Design the lower housing of an 11 kg robotic mower; everything hangs on it. Datum: ground under the rear axle, x across, +y to the tail, z up, in mm.

- Wheel drives: flange 72 x 70, gearbox 42, on faces at x ±125.5, z 110.5; screws at ±28 by ±20.
- Caster stems: 8 mm, in flanged bushes 12 x 12, at x ±122, y -337; they drop 8 when the mower is lifted.
- Battery: 122 x 46 x 68, from below at y 60; hatch face z 85.
- Cutter cup: 64 wide, rises through the floor at y -150.5; bellows ring with eight screws on a 114 circle.
- Height cam: axis y -79, bearing face z 140. Lift bracket: z 127, screws x ±26, y -59 and -45.
- Heat sink: 116 x 104 at y -312, face z 122.
- Main board: z 176. Lid: z 163.
- Bumper mounts: (±164, -154) and (±88, -390), z 130.2. Bumper springs: 10 mm outside, x ±43, z 126.5, from y -370.5 forward.
- Cutter's shield: fully raised, it reaches up to z 107 and back to y -32, and is 146 wide at y -39.
- Ball plunger under the cam: 8 x 16, at (16.5, -79).
- Rear cover: screws (±68, 119), z 112.
- Service opening: 24 mm at (104, -283), screws 46 apart. Vent: M6 at (-104, -283).
- Sensor boards, two screws 30 apart: over the stems, z 161.9, and at (±25, -358), z 134.

A kerb can hit a caster's axle, z 45, with 250 N. IPX6. 100,000 a year.

The tub must hold drives, casters and cutter in line and stay dry inside. I mould it in PP-GF30, which is stiff and does not swell in wet grass, with 3.5 mm walls.

The floor has two levels. It lies at z 85 round the battery and steps up to z 122 over cutter and casters. The battery's bay is a box with 2.6 mm walls that stands up inside, open to the hatch, with a slot in its roof for the pack's plug. That roof carries four of the main board's six posts.

A 250 N knock at a caster's axle acts 74 mm below the middle of the lower bush's seat, and the two seats' middles are 14 mm apart, so the upper one sees 250 x 74 / 14 = 1.3 kN. The lower one takes the knock itself as well, 1.6 kN in all. Eight ribs above the floor and eight below tie each tower into floor and walls.

The rim is 7 mm wide and holds a sealing groove 2.2 mm deep, with eighteen screw ears outside it. The drives' seats and the bumper's spring pegs face sideways and forward, so the mould needs three slides.

The model, in FreeCAD:

```python
"""Tub."""

import math
import FreeCAD as App
import Part
from FreeCAD import Vector

WALL = 3.0  # of the bumper's shelf, the cam's floor and the floor under the plunger; the tub's own is TUB_WALL
THIN = 2.0  # small mouldings
DRAFT = math.tan(math.radians(1))
RIB_DRAFT = math.tan(math.radians(0.6))
BEND_R, ROOT_R = (1.5, 4.5), 1.2  # inside and outside radius where two walls meet; radius at the root of ribs and thin walls
SIDES = (1, -1)  # left, right
AXLE_Z = 110.5
SKIRT_Z = (58, 128)
SHELF_Z = SKIRT_Z[1] - WALL
MOUNTS = [(164, -154), (88, -390)]
MOUNT_PLAY = 0.2
MOUNT_Z = SKIRT_Z[1] + MOUNT_PLAY + THIN
BUMP_SPRING_X = 43
BUMP_SPRING_Y = (-370.5, -405)
BUMP_SPRING_D = 10
BUMP_MAGNET = (25, -387)
BIG_PILOT = 3.1
BIG_CLEAR = 4.4
BIG_BOSS = 8.4
SMALL_PILOT = 2.3
SMALL_BOSS = 6.2
TUB_HALF = [(112, 106, 14), (124, 62, 40), (124, -62, 30), (143, -130, 40), (150, -300, 60), (147, -345, 25), (122, -370, 25)]
TUB_WALL, TUB_DRAFT = 3.5, 0.02
TOWER_RIBS = (8, 2.6, 45, 6, 34)  # round each caster's tower: count, thickness, reach from the stem's axis and height inside, and 3 more than the reach under the floor
SHIELD_BAY = (88, -27.5)  # half width and rear end (y) of the recess in the floor's step that takes the raised shield
FLOOR_RIBS, FLOOR_RIB_X, FLOOR_RIB = (-75, -125, -175, -215, -250), 63, (2.2, 9)
LOW_FLOOR, HIGH_FLOOR, STEP_Y = 85, 122, -39  # undersides of the floor behind and over the cutter
RIM_Z, RIM_THICK, RIM_WIDTH = 163, 4, 7
GROOVE, GROOVE_DEPTH = (0.4, 4.2), 2.2  # the main gasket's groove, outward from the wall
LID_SCREWS = [(36, 116.5), (96, 116.5), (134.5, 50), (134.5, -50), (150, -116), (156.5, -198), (160, -280), (136, -369.5), (56, -380.5)]
EAR_D = 12
REAR_POSTS, REAR_POST_Z = [(68, 119)], 112
FIN_PITCH, FIN_Y, FIN_THICK = 29, (86, 102.5), 4.4
BAY = (124, 48, 60)  # width, length and y of the battery's bay
BAY_TOP = 156
HATCH_SCREWS = [(0, 26), (58, 26), (0, 94), (58, 94)]
SINK_HOLE = (84, 70, -307)
SINK_SCREWS = [(51, -267), (51, -312), (51, -357)]
SERVICE, SERVICE_D, SERVICE_SPAN = (104, -283), 24, 46
BREATHER = (-104, -283)
LEAD_COMBS = [(-215, 141, {"left lift": (128, 2.5), "left bumper": (121, 2.5), "computer": (114, 3.2)}), (-215, 141, {"right lift": (-128, 2.5), "right bumper": (-121, 2.5)}),
              (-56, 160, {"cutter": (52, 4.5)}), (-56, 160, {"minus": (-54, 1.8), "plus": (-50, 1.8)})]  # y, z, and each lead's x and diameter
DIAL_Y = -79
SEAT_X = 125.5
AXLE_FLANGE = (72, 70)
FLANGE_SCREWS = (28, 20)
FLANGE_POST = 9
GEARBOX_D = 42
CASTER_X = 122
CASTER_Y = -337
TOWER_ENDS = (114, 138)
DISC_Y = -152
CAM_R = (21, 30)
CAM_Z = 140
DETENT_R = 16.5
LIFT_Z = 127
LIFT_SCREWS = [(26, -59), (26, -45)]
WELL_D = 72
CLAMP_PCD = 114
CLAMP_COUNT = 8
PCB_T = 1.6
MAIN_Z = 176
MAIN_SCREWS = [(47, 42), (47, 78), (74, 40)]
HALL_SPAN = 30
LIFT_HALL_Z, BUMP_HALL = 163.5, (BUMP_MAGNET[0], -358, 134)


def steps(first, last, count):
    return [first + (last - first) * k / (count - 1) for k in range(count)]


def polar(r, degrees, about=(0, 0)):
    return about[0] + r * math.cos(math.radians(degrees)), about[1] + r * math.sin(math.radians(degrees))


def both(points):
    """Each point, and its twin on the other side."""
    return [(s * p[0], *p[1:]) for p in points for s in (SIDES if p[0] else (1,))]


def mirrored(half):
    """A half outline on the +x side, and the way back on the other side."""
    return [*half, *((-p[0], *p[1:]) for p in half[::-1] if p[0])]


def outline(corners, grow=0.0, z=0.0):
    """A closed outline through corners (x, y, radius), grown outward."""
    points = [Vector(c[0], c[1], z) for c in corners]
    sense = math.copysign(1, sum(a.x * b.y - b.x * a.y for a, b in zip(points, points[1:] + points[:1])))
    runs = []
    for k, (p, corner) in enumerate(zip(points, corners)):
        u, v = (p - points[k - 1]).normalize(), (points[(k + 1) % len(points)] - p).normalize()
        turn = math.atan2(u.cross(v).z, u.dot(v))
        out = Vector(u.y + v.y, -u.x - v.x, 0).normalize() * sense
        p = p + out * (grow / math.cos(turn / 2))
        if len(corner) < 3 or not corner[2]:
            runs.append([p])
            continue
        r = max(corner[2] + grow * math.copysign(1, turn * sense), 0.3)
        reach = r * abs(math.tan(turn / 2))
        runs.append([p - u * reach, p + (v - u).normalize() * (r * (1 / math.cos(turn / 2) - 1)), p + v * reach])
    edges = []
    for run, following in zip(runs, runs[1:] + runs[:1]):
        if len(run) > 1:
            edges.append(Part.Arc(*run).toShape())
        if (run[-1] - following[0]).Length > 1e-6:
            edges.append(Part.LineSegment(run[-1], following[0]).toShape())
    return Part.Wire(edges)


def rect(x0, x1, y0, y1, r=0):
    return [(x0, y0, r), (x1, y0, r), (x1, y1, r), (x0, y1, r)]


def centred(width, length, r=0, at=(0, 0)):
    return rect(at[0] - width / 2, at[0] + width / 2, at[1] - length / 2, at[1] + length / 2, r)


def sized(table, grow=0.0, r=4):
    return centred(table[0] + 2 * grow, table[1] + 2 * grow, r + grow, (0, table[2]))


def prism(corners, z0, z1, draft=0.0, grow=0.0):
    """An outline at z0, drawn to z1; with draft it narrows on the way."""
    if not draft:
        return Part.Face(outline(corners, grow, z0)).extrude(Vector(0, 0, z1 - z0))
    return Part.makeLoft([outline(corners, grow, z0), outline(corners, grow - draft * abs(z1 - z0), z1)], True, True)


def across(corners, x0, x1, grow=0.0):
    """A side outline (y, z), drawn across the mower."""
    return prism(corners, x0, x1, 0, grow).rotated(Vector(0, 0, 0), Vector(1, 1, 1), 120)


def lengthwise(corners, y0, y1):
    """A front outline (x, z), drawn along the mower."""
    return prism(corners, -y0, -y1).rotated(Vector(0, 0, 0), Vector(1, 0, 0), 90)


def pin(at, way, d, length, draft=0.0):
    """A round post or hole, d across where it starts; with draft it narrows on the way."""
    if draft:
        return Part.makeCone(d / 2, d / 2 - draft * length, length, Vector(*at), Vector(*way))
    return Part.makeCylinder(d / 2, length, Vector(*at), Vector(*way))


def post(at, d, z0, z1, draft=RIB_DRAFT):
    return pin((at[0], at[1], z0), (0, 0, math.copysign(1, z1 - z0)), d, abs(z1 - z0), draft)


def rib(a, b, thick, z0, z1):
    """A drafted wall from a to b, as thick as given at z0."""
    a, b = Vector(*a), Vector(*b)
    side = (b - a).normalize().cross(Vector(0, 0, 1)) * (thick / 2)
    return prism([(p.x, p.y) for p in (a + side, b + side, b - side, a - side)], z0, z1, RIB_DRAFT)


def edges_at(shape, z):
    return [e for e in shape.Edges if all(abs(p.z - z) < 0.01 for p in e.discretize(3))]


def feet(shape, z):
    """The edges round all that stands on a floor at this height."""
    floor = [f for f in shape.Faces if abs(f.CenterOfMass.z - z) < 0.01]
    return [e for f in floor for wire in f.Wires if not wire.isSame(f.OuterWire) for e in wire.Edges]


def eased(body, radius, z):
    """A body with its edges at some height rounded; taken away, it leaves round inside corners."""
    return body.makeFillet(radius, edges_at(body, z))


def footed(body, z):
    """A wall, rib or boss with a fillet round its foot, for the floor at z."""
    floor = Part.makeBox(1000, 1000, 5, Vector(-500, -500, z - 5))
    stood = floor.fuse(body).removeSplitter()
    return stood.makeFillet(ROOT_R, feet(stood, z)).cut(floor)


def turned(profile):
    """A section (r, z, corner radius), revolved about z."""
    face = Part.Face(outline(profile).rotated(Vector(0, 0, 0), Vector(1, 0, 0), 90))
    return face.revolve(Vector(0, 0, 0), Vector(0, 0, 1), 360)


def twins(*shapes):
    return [s for shape in shapes for s in (shape, shape.mirror(Vector(0, 0, 0), Vector(1, 0, 0)))]


TUB_PLAN = mirrored(TUB_HALF)
FLANGE_Z = RIM_Z - RIM_THICK
FLOOR_TOP = HIGH_FLOOR + TUB_WALL
WELL = (0, DISC_Y + 1.5)
CLAMP_SCREWS = [polar(CLAMP_PCD / 2, (k + 0.5) * 360 / CLAMP_COUNT, WELL) for k in range(CLAMP_COUNT)]
AXLE_SCREWS = [(a * FLANGE_SCREWS[0], AXLE_Z + b * FLANGE_SCREWS[1]) for a in SIDES for b in SIDES]
CASTERS = both([(CASTER_X, CASTER_Y)])
REAR_FINS = steps(-3.5 * FIN_PITCH, 3.5 * FIN_PITCH, 8)
PLUNGER, PLUNGER_Z = (DETENT_R, DIAL_Y), CAM_Z - 0.3
SERVICE_SCREWS = [(SERVICE[0] + s * SERVICE_SPAN / 2, SERVICE[1]) for s in SIDES]
SEAT_TOP = AXLE_Z + AXLE_FLANGE[1] / 2 + 0.5
SPRING_Z = SHELF_Z + WALL / 2
LIFT_HALLS = both([(CASTER_X, CASTER_Y + s * HALL_SPAN / 2) for s in SIDES])
BUMP_HALLS = both([(BUMP_HALL[0] + s * HALL_SPAN / 2, BUMP_HALL[1]) for s in SIDES])
PACK_SOCKET_X = BAY[0] / 2 - 12


def axle_holes():
    """The gearbox passes through the wall; the four pilots end within it."""
    return [pin((SEAT_X + 1, 0, AXLE_Z), (-1, 0, 0), GEARBOX_D + 1, 6, 0.02), *(pin((SEAT_X + FLANGE_POST, *at), (-1, 0, 0), BIG_PILOT, FLANGE_POST + 1.6, RIB_DRAFT) for at in AXLE_SCREWS)]


def tub_body(inset, top, rounded=False):
    side = [(140, LOW_FLOOR), (140, 190), (-400, 190), (-400, HIGH_FLOOR), (STEP_Y - 0.8, HIGH_FLOOR, 5), (STEP_Y, LOW_FLOOR, 5)]
    recess = prism(rect(-SHIELD_BAY[0], SHIELD_BAY[0], -60, SHIELD_BAY[1], 6), LOW_FLOOR - 2, HIGH_FLOOR + inset, TUB_DRAFT, inset)
    body = prism(TUB_PLAN, top, LOW_FLOOR - 1, TUB_DRAFT, TUB_DRAFT * (top - FLANGE_Z) - inset).common(across(side, -170, 170, -inset)).Solids[0]
    recess = eased(recess, BEND_R[0] + inset, HIGH_FLOOR + inset)
    if rounded:  # where the walls stand on the floor
        floor = [f for f in body.Faces if f.BoundBox.ZMax < top - 1]
        body = body.makeFillet(ROOT_R, [e for f in floor for e in f.Edges if abs(e.CenterOfMass.x) > 1 or abs(e.CenterOfMass.y - STEP_Y) > 20])
        recess = footed(recess, LOW_FLOOR + inset)
    return body.cut(recess).removeSplitter()


def nearest(point, wire):
    """The point of a wire that is closest to another point."""
    return Part.Vertex(point).distToShape(wire)[1][0][1]


def ear(at, z0, z1):
    """A lug from a screw or post back to the tub's rim."""
    tip = Vector(*at)
    foot = nearest(tip, outline(TUB_PLAN, RIM_WIDTH - 2))
    reach = (tip - foot).Length
    way = (tip - foot).normalize()
    way = Vector(round(way.x), 0, 0) if abs(way.x) > 0.99 else way
    foot = tip - way * reach
    side = Vector(-way.y, way.x, 0) * (EAR_D / 2)
    nose = tip + way * (EAR_D / 2)
    return prism([(p.x, p.y, r) for p, r in ((foot + side, 0), (nose + side, 3.5), (nose - side, 3.5), (foot - side, 0))], z0, z1, RIB_DRAFT)


def post_web(at, z):
    """It ties a hanging post to the tub's wall."""
    foot = nearest(Vector(*at), outline(TUB_PLAN, -2.5))
    return rib(at, (foot.x, foot.y), 2.8, FLANGE_Z, z + 0.5)


def lead_comb(y, z, leads):
    """A wall with a slot for each lead, which grips it."""
    xs = [x for x, _ in leads.values()]
    return rib((min(xs) - 6, y), (max(xs) + 6, y), 2.8, FLOOR_TOP, z + 6).cut([prism(centred(d, 8, 0, (x, y)), z - d / 2, z + 7, -RIB_DRAFT) for x, d in leads.values()])


def rear_fin(x, top):
    return prism(rect(x - FIN_THICK / 2, x + FIN_THICK / 2, *FIN_Y, 0.8), top, SKIRT_Z[0], 0.022)


def sector(r0, r1, middle, half, about=(0, 0)):
    return [polar(r, middle + a, about) for r, a in ((r0, -half), (r1, -half), (r1, half), (r0, half))]


inside = tub_body(1.5, RIM_Z)


def tower_ribs(at):
    """A star of ribs above and below the floor takes a knock on the caster into floor and walls."""
    count, thick, long, high, under = TOWER_RIBS

    def star(reach, z0, z1, first=0):
        return [rib(polar(8, first + a, at), polar(reach, first + a, at), thick, z0, z1) for a in steps(0, 360, count + 1)[:-1]]

    taper = post(at, 2 * under, HIGH_FLOOR, TOWER_ENDS[0] + 0.5, 3).common(prism(TUB_PLAN, HIGH_FLOOR, TOWER_ENDS[0], DRAFT, -1.5))
    return [*(r.common(inside) for r in star(long, FLOOR_TOP, FLOOR_TOP + high)), *(r.common(taper) for r in star(under - 3, HIGH_FLOOR, TOWER_ENDS[0], 180 / count))]


posts = [*((at, MOUNT_Z) for at in both(MOUNTS)), *((at, REAR_POST_Z) for at in both(REAR_POSTS))]
low, front = LOW_FLOOR + TUB_WALL, TUB_HALF[-1][1]
from_below = [*((at, LOW_FLOOR) for at in both(HATCH_SCREWS)), *((at, HIGH_FLOOR) for at in (*both(SINK_SCREWS), *CLAMP_SCREWS, *SERVICE_SCREWS))]
towers = both(MAIN_SCREWS[2:])

tub = tub_body(0, FLANGE_Z).fuse([prism(TUB_PLAN, RIM_Z, FLANGE_Z, RIB_DRAFT, RIM_WIDTH), *(ear(at, RIM_Z, FLANGE_Z) for at in both(LID_SCREWS + MOUNTS + REAR_POSTS))]).removeSplitter()
seat = lengthwise([(117, LOW_FLOOR), (SEAT_X, LOW_FLOOR), (SEAT_X, SEAT_TOP), (SEAT_X + 0.3, FLANGE_Z), (117, FLANGE_Z)], -40, 40).common(prism(centred(300, 76), FLANGE_Z, LOW_FLOOR, DRAFT))
tub = tub.fuse(twins(seat, *(pin((SEAT_X, *at), (1, 0, 0), BIG_BOSS, FLANGE_POST, RIB_DRAFT) for at in AXLE_SCREWS))).removeSplitter()  # seats of the axle housings
tub = tub.cut(twins(eased(prism(rect(110, SEAT_X - 3.9, -32.5, 32.5, 2), low, RIM_Z + 1, -RIB_DRAFT), ROOT_R, low))).removeSplitter()
groove = prism(TUB_PLAN, RIM_Z - GROOVE_DEPTH, RIM_Z, 0, GROOVE[1]).cut(prism(TUB_PLAN, RIM_Z - 3, RIM_Z + 1, 0, GROOVE[0]))
tub = tub.cut([tub_body(TUB_WALL, RIM_Z + 1, True), groove]).removeSplitter()

# under the floor: fins, posts, spring pegs and bosses
tub = tub.fuse([
    *(rear_fin(x, LOW_FLOOR + 1) for x in REAR_FINS[::7]),
    *(post(at, 10.4, FLANGE_Z, z) for at, z in posts),
    *(post_web(at, z) for at, z in posts),
    *(post(at, BIG_BOSS, HIGH_FLOOR, 113) for at in both(LIFT_SCREWS)),
    *(post(at, 18.6, HIGH_FLOOR, TOWER_ENDS[0]) for at in CASTERS),
    post(PLUNGER, 13.4, HIGH_FLOOR, PLUNGER_Z - 16 - WALL, DRAFT),
    *(pin((x, front + 2, SPRING_Z + 0.6), (0, -1, 0), BUMP_SPRING_D, front + 2 - BUMP_SPRING_Y[0]) for x in (BUMP_SPRING_X, -BUMP_SPRING_X)),
    *(pin((x, BUMP_SPRING_Y[0], SPRING_Z), (0, -1, 0), 6, 5, 0.08) for x in (BUMP_SPRING_X, -BUMP_SPRING_X)),
]).removeSplitter()

# inside: battery bay, caster towers, the cam's bearing and stop, bosses
tub = tub.fuse([
    footed(eased(prism(sized(BAY, 2.6), low, BAY_TOP + 2.6, RIB_DRAFT), BEND_R[0] + 2.6, BAY_TOP + 2.6), low),
    *(post(at, BIG_BOSS, z + TUB_WALL, z + 14) for at, z in from_below),
    *(post(at, 18.6, FLOOR_TOP, TOWER_ENDS[1]) for at in CASTERS),
    *(post(at, 11.6, low, BAY_TOP + 2.6) for at in towers),
    *(post(at, SMALL_BOSS + 0.6, BAY_TOP + 2.6, MAIN_Z) for at in both(MAIN_SCREWS)),
    *(post(at, BIG_BOSS + 1, FLOOR_TOP - 2, LIFT_Z) for at in both(LIFT_SCREWS)),
    *(post(at, SMALL_BOSS, FLOOR_TOP, BUMP_HALL[2]) for at in BUMP_HALLS),
    *(post(at, SMALL_BOSS + 0.6, FLOOR_TOP, LIFT_HALL_Z - PCB_T) for at in LIFT_HALLS),
    post((0, DIAL_Y), 17, FLOOR_TOP, CAM_Z),
    post(PLUNGER, 13.4, FLOOR_TOP, PLUNGER_Z),
    *(lead_comb(*comb) for comb in LEAD_COMBS),
    prism(sector(CAM_R[1] - 5.5, CAM_R[1] - 2.3, -90, 15, (0, DIAL_Y)), FLOOR_TOP, CAM_Z + WALL, RIB_DRAFT),
]).removeSplitter()
runs = [*(((x, STEP_Y - 2), (x, front + 2)) for x in (FLOOR_RIB_X, -FLOOR_RIB_X)), *(((s * FLOOR_RIB_X, y), (s * 160, y)) for y in FLOOR_RIBS if y > -200 for s in SIDES),
        *(((-160, y), (160, y)) for y in FLOOR_RIBS if y <= -200)]
tub = tub.fuse([rib(*run, FLOOR_RIB[0], FLOOR_TOP, FLOOR_TOP + FLOOR_RIB[1]).common(inside) for run in runs]).removeSplitter()
tub = tub.fuse([part for at in CASTERS for part in tower_ribs(at)]).removeSplitter()
tub = tub.cut([
    eased(prism(sized(BAY, 0.03), LOW_FLOOR, BAY_TOP, RIB_DRAFT), BEND_R[0], BAY_TOP),
    post(WELL, WELL_D, HIGH_FLOOR, FLOOR_TOP, 0),
    prism(sized(SINK_HOLE), HIGH_FLOOR, FLOOR_TOP),
    post(SERVICE, SERVICE_D, HIGH_FLOOR, FLOOR_TOP, 0),
    post(BREATHER, 6.4, HIGH_FLOOR, FLOOR_TOP, 0),
    prism(centred(13, 24, 4, (PACK_SOCKET_X, BAY[2])), BAY_TOP, BAY_TOP + 2.6),
    post((0, DIAL_Y), 11.4, FLOOR_TOP, CAM_Z, -RIB_DRAFT),
    post(PLUNGER, 8.1, CAM_Z, PLUNGER_Z - 16, 0),
    *(post(at, BIG_PILOT, z, z + 12) for at, z in from_below),
    *(post(at, BIG_PILOT, z, z + 13) for at, z in posts),
    *(post(at, 5.6, RIM_Z, z + 15.5) for at, z in posts),
    *(post(at, BIG_PILOT, LIFT_Z, 115) for at in both(LIFT_SCREWS)),
    *(post(at, SMALL_PILOT, MAIN_Z, MAIN_Z - 16) for at in both(MAIN_SCREWS)),
    *(post(at, 7.8, LOW_FLOOR, BAY_TOP) for at in towers),
    *(post(at, SMALL_PILOT, BUMP_HALL[2], FLOOR_TOP - 0.5) for at in BUMP_HALLS),
    *(post(at, SMALL_PILOT, LIFT_HALL_Z - PCB_T, LIFT_HALL_Z - 20) for at in LIFT_HALLS),
    *(post(at, BIG_CLEAR, FLANGE_Z, RIM_Z, 0) for at in both(LID_SCREWS)),
]).removeSplitter()
z0, z1 = TOWER_ENDS
bore = turned([(0, z0), (6.3, z0), (5.96, z0 + 0.5), (5.96, z0 + 10.5), (5.5, z0 + 10.5), (5.5, z1 - 10.5), (5.96, z1 - 10.5), (5.96, z1 - 0.5), (6.3, z1), (0, z1)])
tub = tub.cut([
    *(bore.translated(Vector(*at)) for at in CASTERS),  # seats of two bushes 8 x 12 x 12, each longer than the stem's drop
    *twins(*axle_holes()),
]).removeSplitter()

result = tub
Part.show(result)
```
